Needed: 50,000 brackets a year to close the back of a servo motor, hold its rear bearing and carry its encoder. The datum is the joint with the frame; distances run rearward. Places and angles across the shaft are as seen from the front, x to the right and y up.

- Frame: 80 mm square, its corners cut away beyond 25.5 mm from both centre lines, so that the motor's M6 mounting bolts go in from behind; bore 73 mm, to be centred and sealed to IP65; the winding begins 5.8 mm ahead of the joint
- Bearing 15 x 35 x 11, from 0 to 11 mm; 166 N across, 237 N rearward, 57 N forward
- Bearing retainer: a plate at 0 mm with three M3 threads on a 44 mm circle at 30°, 150° and 270°, screw heads seated at 9 mm; edge notches 4.3 mm wide from radius 26.65 at 90°, 210° and 330°
- Tie screws, M3, at (36, 21.5) mm and each quarter turn; washers at 8 mm
- Encoder: flat face at 13 mm, 30 mm centring hole, three M2.5 screws on a 55 mm circle at 90°, 210° and 330°
- Cover: bore 69 mm, gasket land at 8 mm, M3 screws at (21.5, 36) mm and each quarter turn

The bracket joins many faces at different depths, so it is die-cast in A380. Both sides are then turned, and it is painted with the seats masked.

The bearing seat is cut together with the 72.95 mm spigot and its O-ring groove. The hub's face lies 0.2 mm behind the joint, so the retainer presses on the bearing's outer ring and not on the bracket. Three cast lugs, 4 mm wide, enter the retainer's notches to centre and clock it while its screws go in from behind.

Six spokes join the hub to the rim, one at each retainer and encoder screw. They give the encoder's 7 mm deep holes metal to stand in; the web between them is only 4 mm thick. The retainer's screw heads sink into 6 mm counterbores, below the encoder's face.

A 68.6 mm step centres the cover, with 0.2 mm of play all round.

CAD program (build123d, mm):

```python
"""Rear bracket.

z runs forward from the motor's mounting face, so the joint with the frame lies at -89.5 and the brief's distances count from there toward -z.
"""

import math
from build123d import *

SIDE = 80
FLAT = 25.5  # half the width of a flat, between two corner reliefs
RELIEF_R = 6.5  # the reliefs clear the heads of the mounting bolts
EDGE_R = 0.6
FRAME_REAR = -89.5
BRACKET_REAR = -97.5
TIE_AT, COVER_SCREW_AT = (36, 21.5), (21.5, 36)  # each stands four times, a quarter turn apart
M3_CLEAR = 3.4
LEAD_IN = 0.5
SLIP = 0.05  # play of the spigots, which covers the scatter of turning
STOCK = 0.5  # left on the die castings where they are turned
OUTER_DRAFT, INNER_DRAFT, CAST_R = 1.2, 2.5, 1
REAR_BEARING = (15, 35, 11)
BEARING_PLAY = 0.01
REAR_BEARING_Z = FRAME_REAR - REAR_BEARING[2]
BEARING_NIP = 0.2  # the rear bearing stands so far out of its seat, so that the retainer bears on its outer ring
SPIGOT_L = 5.2
SPIGOT_WALL = 3.2
GROOVE_W = 2
GROOVE_DEEP = 1.15
GROOVE_LAND = 0.6
ENCODER_FACE_Z, ENCODER_FACE_D, REAR_HOLE_D = -102.5, 68.6, 30
REAR_HUB_D, SPOKE_W, SPOKE_Z, REAR_WEB_Z, REAR_POCKET_D = 43, 6, -93, -98.5, 61
RETAINER_CIRCLE = 44
RETAINER_ANGLE = 30
RETAINER_BOSS_D = 7
RETAINER_SEAT_Z, COUNTERBORE_D = -98.5, 6
LUG_R = 26.8
LUG_L = 3.6
LUG_W = 4
LUG_H = 2
REAR_BORE = 73  # the frame's bore, which takes the spigot
EAR_CIRCLE = 55
EAR_ANGLE = 90
EAR_TAP = 5.5
EAR_DRILL = 7


def polar(r, angle):
    return r * math.cos(math.radians(angle)), r * math.sin(math.radians(angle))


def turned(point, angle):
    (c, s), (x, y) = polar(1, angle), point
    return c * x - s * y, s * x + c * y


def four(point):
    return [turned(point, 90 * k) for k in range(4)]


def three(circle, angle):
    return [polar(circle / 2, angle + 120 * k) for k in range(3)]


def lean(depth, draft):
    return abs(depth) * math.tan(math.radians(draft))


def drafted(sketch, z0, z1, draft, mode=Mode.ADD):
    """Extrudes a sketch from z0 to z1 and gives its walls a draft, so that it narrows toward z1."""
    start = Plane((0, 0, z0), z_dir=(0, 0, z1 - z0))
    prisms = extrude([Pos(0, 0, z0) * face for face in sketch.faces()], amount=abs(z1 - z0), dir=start.z_dir, mode=Mode.PRIVATE)
    add([prism.draft([face for face in prism.faces() if abs(face.normal_at().Z) < 0.5], start, draft) for prism in prisms.solids()], mode=mode)


def section(points, rounds=()):
    """A half section through the axis, from (radius, z); the corners listed in rounds are filleted."""
    with BuildSketch(Plane.XZ) as half:
        Polygon(*points, align=None)
        if rounds:
            fillet([half.vertices().sort_by_distance((*points[k], 0))[0] for k in rounds], CAST_R)
    return half.sketch


def rounded(length, width, radius, at=(0, 0)):
    with BuildSketch() as shape:
        with Locations(at):
            RectangleRounded(length, width, radius)
    return shape.sketch


def disc(d, *places):
    with BuildSketch() as shape:
        with Locations(*(places or [(0, 0)])):
            Circle(d / 2)
    return shape.sketch


def corners(x, y, radius, quarters=range(4), reach=SIDE / 2 + 10):
    """What lies beyond x and y in each quarter, with a round inner corner."""
    with BuildSketch() as shape:
        with Locations([Rot(0, 0, 90 * k) for k in quarters]):
            with Locations(((x + reach) / 2, (y + reach) / 2)):
                RectangleRounded(reach - x, reach - y, radius)
    return shape.sketch


def sectors(r0, r1, count, rib, first, radius):
    """The pockets between radial ribs."""
    with BuildSketch() as shape:
        Circle(r1)
        Circle(r0, mode=Mode.SUBTRACT)
        with PolarLocations((r0 + r1) / 2, count, first):
            Rectangle(r1 - r0 + 4, rib, mode=Mode.SUBTRACT)
        fillet(shape.vertices(), radius)
    return shape.sketch


def drilled(places, z, way, d, depth, tap_d=None, tap_depth=0):
    """Holes from z toward way (1 or -1), with a 140 degree point; a thread stands at its major diameter."""
    points = [(0, 0), *([(tap_d / 2, 0), (tap_d / 2, tap_depth), (d / 2, tap_depth)] if tap_d else [(d / 2, 0)]), (d / 2, depth), (0, depth + lean(d / 2, 20))]
    hole = revolve(section([(r, z + way * h) for r, h in points]), Axis.Z, mode=Mode.PRIVATE)
    with Locations(*places):
        add(hole, mode=Mode.SUBTRACT)


def spigot(bore, z, way):
    """Outline of a spigot with its O-ring groove, from the joint face at z to its end."""
    r, floor = (bore - SLIP) / 2, bore / 2 - GROOVE_DEEP
    steps = [(r, 0), (r, GROOVE_LAND), (floor, GROOVE_LAND), (floor, GROOVE_LAND + GROOVE_W), (r, GROOVE_LAND + GROOVE_W), (r, SPIGOT_L - LEAD_IN), (r - LEAD_IN, SPIGOT_L)]
    return [(x, z + way * h) for x, h in steps]


def floors(part, z):
    return [edge for edge in part.edges(Select.LAST) if abs(edge.bounding_box().min.Z - z) < 1e-4 and abs(edge.bounding_box().max.Z - z) < 1e-4]


def lugs(play, length=LUG_L):
    with BuildSketch() as shape:
        with PolarLocations(LUG_R + length / 2, 3, RETAINER_ANGLE + 60):
            RectangleRounded(length + play, LUG_W + play, 1.3 + play / 2)
    return shape.sketch


def rear_casting():
    joint, land, nose, tail = FRAME_REAR + STOCK, BRACKET_REAR - STOCK, FRAME_REAR + SPIGOT_L + STOCK, ENCODER_FACE_Z - STOCK
    wall, seat, hole = REAR_BORE / 2 - SPIGOT_WALL, REAR_BEARING[1] / 2 - STOCK, REAR_HOLE_D / 2 - STOCK
    with BuildPart() as casting:
        drafted(rounded(SIDE, SIDE, EDGE_R), joint, land, OUTER_DRAFT)
        inset = FLAT - lean(joint - land, OUTER_DRAFT)
        drafted(corners(inset, inset, RELIEF_R), land, joint, OUTER_DRAFT, Mode.SUBTRACT)
        drafted(disc(REAR_BORE + 2 * STOCK + 0.3), joint, nose, INNER_DRAFT)
        drafted(disc(ENCODER_FACE_D + 2 * STOCK + 0.2), land, tail, INNER_DRAFT)
        # hub, screw bosses, six spokes and the retainer's lugs
        drafted(disc(2 * wall), nose, SPOKE_Z, INNER_DRAFT, Mode.SUBTRACT)
        fillet(floors(casting, SPOKE_Z), 0.8)
        with BuildSketch(mode=Mode.PRIVATE) as hub:
            Circle(REAR_HUB_D / 2)
            with Locations(*three(RETAINER_CIRCLE, RETAINER_ANGLE)):
                Circle(RETAINER_BOSS_D / 2)
            fillet(hub.vertices(), 1)
        drafted(hub.sketch, SPOKE_Z, joint, INNER_DRAFT)
        drafted(lugs(2 * lean(FRAME_REAR - SPOKE_Z, INNER_DRAFT)), SPOKE_Z, FRAME_REAR + LUG_H, INNER_DRAFT)
        drafted(sectors(REAR_HUB_D / 2 + 0.3, REAR_POCKET_D / 2 + 0.5, 6, SPOKE_W + 1.6, RETAINER_ANGLE, 2), SPOKE_Z, REAR_WEB_Z, INNER_DRAFT, Mode.SUBTRACT)
        fillet(floors(casting, REAR_WEB_Z), CAST_R)
        core = [(0, joint), (seat + 0.2, joint), (seat - 0.3, REAR_BEARING_Z + STOCK), (hole + 0.1, REAR_BEARING_Z + STOCK), (hole - 0.1, tail), (0, tail)]
        revolve(section(core, (2,)), Axis.Z, mode=Mode.SUBTRACT)
    return casting.part


def rear_inner_outline():
    """The turned joint face, spigot, hub face and bearing seat, from the outside in."""
    seat, nose, hub, clear = (REAR_BEARING[1] + BEARING_PLAY) / 2, FRAME_REAR + SPIGOT_L, FRAME_REAR - BEARING_NIP, LUG_R - 0.5
    return [(SIDE, FRAME_REAR), *spigot(REAR_BORE, FRAME_REAR, 1), (clear, nose), (clear, hub), (seat + LEAD_IN, hub), (seat, hub - LEAD_IN), (seat, REAR_BEARING_Z), (REAR_HOLE_D / 2, REAR_BEARING_Z)]


def rear_outer_outline():
    """The turned encoder face, the cover's pilot and the gasket's land, from the inside out."""
    hole, pilot = REAR_HOLE_D / 2, ENCODER_FACE_D / 2
    return [(hole, ENCODER_FACE_Z + 0.3), (hole + 0.3, ENCODER_FACE_Z), (pilot - LEAD_IN, ENCODER_FACE_Z), (pilot, ENCODER_FACE_Z + LEAD_IN), (pilot, BRACKET_REAR), (SIDE, BRACKET_REAR)]


with BuildPart() as bracket:
    add(rear_casting())
    revolve(section(rear_inner_outline() + rear_outer_outline()), Axis.Z, mode=Mode.INTERSECT)
    drilled(four(TIE_AT), BRACKET_REAR, 1, M3_CLEAR, FRAME_REAR - BRACKET_REAR)
    drilled(four(COVER_SCREW_AT), BRACKET_REAR, 1, 3, FRAME_REAR - BRACKET_REAR)
    drilled(three(RETAINER_CIRCLE, RETAINER_ANGLE), ENCODER_FACE_Z, 1, M3_CLEAR, FRAME_REAR - ENCODER_FACE_Z, COUNTERBORE_D, RETAINER_SEAT_Z - ENCODER_FACE_Z)
    drilled(three(EAR_CIRCLE, EAR_ANGLE), ENCODER_FACE_Z, 1, 2.05, EAR_DRILL, 2.5, EAR_TAP)

result = bracket.part
```
